Two of these links, one on each side, curl the end of a prosthetic finger as its knuckle bends through 78°. From the knuckle's axis, the fixed 2 mm pin stands 4.5 mm ahead and 3.4 mm toward the back; the middle joint is 34 mm ahead, and the end segment's 2.49 mm pin lies 3.7 mm beyond that joint and 4.2 mm toward the palm with the finger straight. Each link has a layer 1.1 mm wide, shared with a 4.4 mm bush flange on the knuckle's axis and with a cheek of 3 mm radius round the middle joint; 8 kg on the straight fingertip pulls each link with about 490 N, and 2,000 are made a year.

The pins set the length between eyes at 34.1 mm, and the layer sets the thickness at 1.0 mm. A flat profile like this is laser-cut from sheet, and both eyes are reamed in one jig so that the pair on a finger matches.

A straight bar would run into the neighbours. Near the fixed pin the link is waisted to 2.4 mm to pass the knuckle's bush when the finger is shut. Toward the other end it bows to the palm side, round the cheek, and widens to 3.4 mm because the bow adds bending.

There the middle of the bar is 1.8 mm off the line of pull: 490 N gives about 145 MPa of tension and 460 MPa of bending. That calls for full-hard 301, not soft sheet. The eyes have 2.0 and 2.2 mm radii and run on their pins with 0.04 to 0.05 mm of play.

CAD program (FreeCAD, mm):

```python
"""Medium curl link. Origin on the fixed pin's axis, not the knuckle's; x runs to the end segment's pin, y toward the back of the finger, z through the sheet."""

import math

import FreeCAD as App
import Part
from FreeCAD import Vector

RUN = 0.04  # on the diameter of a running fit
DOWEL, JOINT_PIN = 2.0, 2.5
PIN_RUN = DOWEL + RUN
JOINT_RUN = JOINT_PIN + RUN
EYE = 2.0
LINK_T = 1.0
ANCHOR_PIN = (4.5, 3.4)
CURL_PIN = (3.7, -4.2)
CURL_EYE = 2.2


def turned(point, degrees, about=(0, 0)):
    c, s = math.cos(math.radians(degrees)), math.sin(math.radians(degrees))
    return Vector(about[0] + c * point[0] - s * point[1], about[1] + s * point[0] + c * point[1], 0)


def bearing_of(a, b):
    return math.degrees(math.atan2(b[1] - a[1], b[0] - a[0]))


def belt(*circles):
    """The face inside a belt laid anticlockwise round circles (x, y, r); a negative r is a hollow, 0 a corner."""
    ways = [bearing_of(a, b) - math.degrees(math.acos((a[2] - b[2]) / math.dist(a[:2], b[:2]))) for a, b in zip(circles, circles[1:] + circles[:1])]
    on = lambda c, way: turned((c[2], 0), way, c)
    edges = []
    for k, c in enumerate(circles):
        sweep = (ways[k] - ways[k - 1]) % 360 - 360 * (c[2] < 0)
        if c[2]:
            edges.append(Part.Arc(on(c, ways[k - 1]), on(c, ways[k - 1] + sweep / 2), on(c, ways[k])).toShape())
        edges.append(Part.LineSegment(on(c, ways[k]), on(circles[(k + 1) % len(circles)], ways[k])).toShape())
    return Part.Face(Part.Wire(edges))


def link_length(pivot, pin, anchor):
    return round(math.dist((pivot[0] + pin[0], pivot[1] + pin[1]), anchor), 1)


def make_link(outline, thickness, holes):
    link = outline.extrude(Vector(0, 0, thickness))
    for x, d in holes:
        link = link.cut(Part.makeCylinder(d / 2, thickness + 2, Vector(x, 0, -1)))
    return link


first = 34  # the index finger's first segment

length = link_length((first, 0), CURL_PIN, ANCHOR_PIN)
outline = belt((0, 0, EYE), (5, -9.4, -8), (length - 4.5, -1.5, EYE), (length, 0, CURL_EYE), (length - 4.5, 3.1, -3.2), (5, 9, -8))

result = make_link(outline, LINK_T, [(0, PIN_RUN), (length, JOINT_RUN)])
Part.show(result)
```
